- Two of these, back to back on the tyre's mid-plane, form the rim of a hand truck wheel. 32,000 a year.
- Tyre: foam, 254 mm across. Each side of the mid-plane its foot measures 23.5 mm at radius 60 and 27.5 mm at radius 70. It must be squeezed 1.5 mm a side to stay put.
- Hub: a 40 mm tube through the centre, and a flange 93 mm across, which lies flat on the outside of one half.
- Four M8 bolts on a 76 mm circle clamp both halves and the flange.
- Load: 1,330 N a wheel, and jolts from kerbs.
- Rain and road salt.

Both halves can be the same pressing, since the hub's flange fits either. Each is a round blank of 2.5 mm DC01, a soft drawing steel, drawn once, trimmed, pierced and powder coated.

The tyre's foot less the squeeze sets the profile: 22 mm deep at radius 60 and 26 mm at the lip, 140 mm across. The wall leans outward by 8 mm over its 22 mm depth, so the dish draws in one stroke. The bends have inner radii of 5 mm, two thicknesses.

The centre stays flat to a radius of about 46.7 mm, just beyond the flange's 46.5 mm. The 40.6 mm centre hole clears the hub tube by 0.3 mm a side, and four 8.5 mm holes take the bolts. All are pierced after drawing, so the draw can't pull them out of place.

The lip's strength at a kerb isn't proved; a first wheel should be tried on one.

The model, in OpenSCAD:

```openscad
// Rim half.

$fn = 192;

M8_HOLE = 8.5;
RIM_D = 140;
DISH = [[52, 0], [60, 22], [RIM_D / 2, 26]];  // radius and depth of a rim half on the tyre's side
RIM_T = 2.5;
RIM_R = 5;
RIM_PCD = 76;
RIM_BOLTS = 4;
HUB_D = 40;
RIM_HOLE = HUB_D + 0.6;

eps = 0.01;

function unit(v) = v / norm(v);

// Arc of radius r that rounds the corner p between its neighbours a and b.
function fillet(a, p, b, r, steps = 24) =
    let (
        u = unit(a - p),
        v = unit(b - p),
        half = acos(u * v) / 2,
        centre = p + unit(u + v) * r / sin(half),
        from = p + u * r / tan(half) - centre,
        start = atan2(from[1], from[0]),
        sweep = -sign(cross(u, v)) * (180 - 2 * half)
    )
    [for (i = [0 : steps])
        let (angle = start + sweep * i / steps)
        centre + r * [cos(angle), sin(angle)]];

// The shell of a rim half.
module dish() {
    foot = DISH[0];
    knee = DISH[1];
    lip = DISH[2];
    wall = atan2(knee[1] - foot[1], knee[0] - foot[0]);
    flare = atan2(lip[1] - knee[1], lip[0] - knee[0]);

    // corners of the inner side, RIM_T away from the tyre's side
    inner_foot = [foot[0] - RIM_T * tan(wall / 2), foot[1] + RIM_T];
    mitre = RIM_T / cos((wall - flare) / 2);
    middle = (wall + flare) / 2;
    inner_knee = [knee[0] - mitre * sin(middle), knee[1] + mitre * cos(middle)];
    inner_lip = [lip[0], lip[1] + RIM_T / cos(flare)];

    bore_bottom = [RIM_HOLE / 2, 0];
    bore_top = [RIM_HOLE / 2, RIM_T];

    rotate_extrude()
        polygon(concat(
            [bore_bottom],
            fillet(bore_bottom, foot, knee, RIM_R + RIM_T),
            fillet(foot, knee, lip, RIM_R),
            [lip, inner_lip],
            fillet(inner_lip, inner_knee, inner_foot, RIM_R + RIM_T),
            fillet(inner_knee, inner_foot, bore_top, RIM_R),
            [bore_top]
        ));
}

module rim() {
    difference() {
        dish();
        for (i = [0 : RIM_BOLTS - 1])
            rotate([0, 0, i * 360 / RIM_BOLTS])
                translate([RIM_PCD / 2, 0, -eps])
                    cylinder(d = M8_HOLE, h = RIM_T + 2 * eps);
    }
}

rim();
```
